- Joins a servo's horn to a robot's forearm at the elbow.
- Datum: horn's outer face, z away from the servo.
- Horn: 20.5 mm across, 4 mm high, four M2 threads on a 15 mm circle.
- Ball bearing, 25 mm bore, z = -2 to 2; its inner ring is 27.4 mm across outside. It must be kept from sliding outward.
- Forearm: a nylon cheek that starts at z = 8. Its middle is free for the hub within a 33 mm circle.
- A cover is screwed to the middle of the hub's outer end, at z = 17.
- Torque 3.5 N m both ways; up to 380 N across the bearing when the hand is shoved sideways.
- 20 a year.

Screws straight into nylon would creep loose under a torque that keeps reversing. So the hub is metal, bolted to the metal horn, and turns the nylon by its shape.

I start from 28 mm hexagon bar in 6061 and leave the hexagon standing for the last 7 mm. At 3.5 N m its flats press on the nylon with less than 3 MPa on average. The rest is turned in the same chucking, so no milling is needed for the drive.

A cup 3.4 mm deep centres the hub on the horn. Around it a 24.98 mm journal carries the bearing, which takes the 380 N that the horn shouldn't. Behind that, a 26.8 mm shoulder leaves the bearing 0.3 mm of play. Four 2.2 mm holes pass long M2 screws, and an M3 thread in the end takes the cover.

CAD program (CadQuery, mm):

```python
"""Elbow hub. Screwed to the horn metal on metal, it runs in the upper arm's bearing and turns the forearm by its hexagon."""

import math
import cadquery as cq

SPAR_T = 5
CHEEK_X = 29
HUB_HEX = 28
HUB_HEAD = 7
HUB_LIP = 2
PITCH = {2: 0.4, 2.5: 0.45, 3: 0.5, 4: 0.7, 5: 0.8, 6: 1}

RING_BORE = 25
RING_LAND = 27.4
RING_FLANGE = 1
SERVO_DEPTH = 34
SERVO_HORN = 20.5
HORN_CIRCLE = 15
HORN_SCREW = 2
HORN_HEIGHT = 4
CUP_DEPTH = 3.4
CUP_PLAY = 0.04
SLIP = 0.02
RING_PLAY = 0.3

PLUG_TAP = 6
HUB_X = CHEEK_X + HUB_LIP + HUB_HEAD


def cup_profile(horn):
    """The recess that takes a servo's horn, from its mouth to its floor at z = 0."""
    r = (horn + CUP_PLAY) / 2
    return [(r + 0.3, -CUP_DEPTH), (r, 0.3 - CUP_DEPTH), (r, 0)]


ELBOW_HUB_T = HUB_X - SERVO_DEPTH / 2 - HORN_HEIGHT


def hub_profile(end):
    """The journal, from the cup's mouth, and the shoulder behind the bearing's inner ring."""
    r, land, shoulder = (RING_BORE - SLIP) / 2, RING_LAND / 2 - 0.3, SPAR_T + RING_FLANGE + RING_PLAY - HORN_HEIGHT
    return [(r - 0.3, -CUP_DEPTH), (r, 0.3 - CUP_DEPTH), (r, shoulder), (land, shoulder), (land, end)]


neck = ELBOW_HUB_T - HUB_HEAD
journal = (
    cq.Workplane("XZ")
    .polyline([(0, 0), *cup_profile(SERVO_HORN)[::-1], *hub_profile(neck), (0, neck)])
    .close()
    .revolve(360, (0, 0, 0), (0, 1, 0))
)
head = (
    cq.Workplane("XY", origin=(0, 0, neck))
    .polygon(6, HUB_HEX / math.cos(math.radians(30)))
    .extrude(HUB_HEAD)
)

result = (
    journal.union(head)
    .faces(">Z").workplane(origin=(0, 0, 0))
    .polarArray(HORN_CIRCLE / 2, 45, 360, 4)
    .hole(HORN_SCREW + 0.2, ELBOW_HUB_T)
    .faces(">Z").workplane(origin=(0, 0, 0))
    .hole(3, PLUG_TAP)
    .faces(">Z").workplane(origin=(0, 0, 0))
    .hole(3 - PITCH[3], PLUG_TAP + 3 * PITCH[3])
)
```
